This panel closes the front of an 800 x 260 mm cabinet and carries a weld head. Coordinates are x and height from the middle of its lower edge.

The welded cabinet has M5 nuts at (±387.5, 22), (±387.5, 236) and (±95, 11). M4 studs, welded to the panel's back without holes, tie it to the cabinet's roof at (±50, 249) and take its earth lead at (-195, 50). The head's flat slide, 120 wide, moves up and down at x = 0. M8 studs clamp it at x = ±50, height 40, 100 or 160; channels behind take its 21 N·m tilt.

A lead guide, 55.6 x 113.6, passes through at (0, 91), on M3 studs at (±33, 33) and (±33, 149). Two 6 mm air tubes pass at (-96, 132) and (-96, 157). A gauge box, 70 x 112 inside, opens at (-257, 134). A keyed 22 mm button sits at (326, 121). The controller at (177, 120) needs 82 x 92, and M3 screws ±38, ±62 from its middle.

Dry workshop; 300 a year.

Most features of this part are openings, and the slide needs a flat face to move on. So it is a plain sheet without folds: 2 mm DC01, cut by laser in one operation and powder coated. The channels behind take the head's tilt, and at the studs the sheet is squeezed between them and the slide.

Six 9 mm holes give the M8 studs their three heights. The opening for the lead guide is 56 x 114 mm, which leaves 0.2 mm all round, so the guide sits where the hole puts it.

The controller's opening is 86 x 100 mm and clears its parts by 2 mm at the sides and 4 mm above and below. The gauge opening matches the inside of its box, which is welded on behind. The button gets a 22.5 mm hole with a notch that stops it turning. The tube holes are 9 mm, for rubber grommets that keep the edge off the tubes.

The M5 screws have 6 mm holes, because a welded cabinet doesn't hold its nuts to tenths.

The part in FreeCAD (millimetres):

```python
"""Front panel."""

import math

import FreeCAD as App
import Part
from FreeCAD import Vector

SIDES = (-1, 1)  # left, right
WIDTH = 800
SHEET = 1.5  # of the gauge box; also the corner radius of its opening
LOOSE_M5 = 6
CABINET_H = 260
PANEL_T, PANEL_R = 2, 2
UPRIGHT_FLANGE = 25
FLANGE_SCREW_X, FLANGE_SCREW_HS = (WIDTH - UPRIGHT_FLANGE) / 2, (22, 236)
LIP_SCREW_X, LIP_SCREW_H = 95, 11
PANEL_SCREWS = [(side * FLANGE_SCREW_X, h) for side in SIDES for h in FLANGE_SCREW_HS] + [(side * LIP_SCREW_X, LIP_SCREW_H) for side in SIDES]
POCKET_X = -257
POCKET_MID_H = 134
POCKET_W = 70
POCKET_H = 112
BUTTON_AT = (326, 121)
BUTTON_HOLE = 22.5
BUTTON_NOTCH = (3.2, 13)
TUBE_EXITS = [(-96, 157), (-96, 132)]
GROMMET_HOLE = 9
CLAMP_X, CLAMP_HS = 50, (40, 100, 160)  # the M8 studs go through any of three pairs of holes
THROAT_W = 56
THROAT_H = 114
THROAT_MID_H = 91
THROAT_R = 8
GUIDE_STUDS = [(i * 33, THROAT_MID_H + j * 58) for i in SIDES for j in SIDES]
CONTROLLER_AT = (177, 120)
CONTROLLER_CUTOUT = (86, 100, 2)
SPACERS = [(i * 38, j * 62) for i in SIDES for j in SIDES]
CLEARANCE = {3: 3.4, 4: 4.5, 5: 5.5, 6: 6.6, 8: 9}


def rounded_plate(width, height, radius, x, y):
    """A plate of the panel's thickness with rounded corners, centred on (x, y)."""
    plate = Part.makeBox(width, height, PANEL_T, Vector(x - width / 2, y - height / 2, 0))
    corners = [e for e in plate.Edges if e.BoundBox.ZLength > PANEL_T / 2]
    return plate.makeFillet(radius, corners)


def round_holes(diameter, places):
    return [Part.makeCylinder(diameter / 2, PANEL_T, Vector(x, y, 0)) for x, y in places]


def button_hole():
    """Round hole with a notch at the top."""
    r = BUTTON_HOLE / 2
    half, top = BUTTON_NOTCH[0] / 2, BUTTON_NOTCH[1]
    shoulder = math.sqrt(r**2 - half**2)
    left, right = Vector(-half, shoulder, 0), Vector(half, shoulder, 0)
    arc = Part.Arc(left, Vector(0, -r, 0), right).toShape()
    notch = Part.makePolygon([right, Vector(half, top, 0), Vector(-half, top, 0), left])
    profile = Part.Face(Part.Wire([arc] + notch.Edges))
    profile.translate(Vector(*BUTTON_AT, 0))
    return profile.extrude(Vector(0, 0, PANEL_T))


panel = rounded_plate(WIDTH, CABINET_H, PANEL_R, 0, CABINET_H / 2)

cutouts = round_holes(LOOSE_M5, PANEL_SCREWS)
cutouts.append(rounded_plate(POCKET_W, POCKET_H, SHEET, POCKET_X, POCKET_MID_H))
cutouts += round_holes(GROMMET_HOLE, TUBE_EXITS)
cutouts += round_holes(CLEARANCE[8], [(side * CLAMP_X, h) for side in SIDES for h in CLAMP_HS])
cutouts.append(rounded_plate(THROAT_W, THROAT_H, THROAT_R, 0, THROAT_MID_H))
cutouts += round_holes(3, GUIDE_STUDS)
cutouts.append(rounded_plate(*CONTROLLER_CUTOUT, *CONTROLLER_AT))
cutouts += round_holes(CLEARANCE[3], [(CONTROLLER_AT[0] + x, CONTROLLER_AT[1] + y) for x, y in SPACERS])
cutouts.append(button_hole())

result = panel.cut(cutouts)
Part.show(result)
```
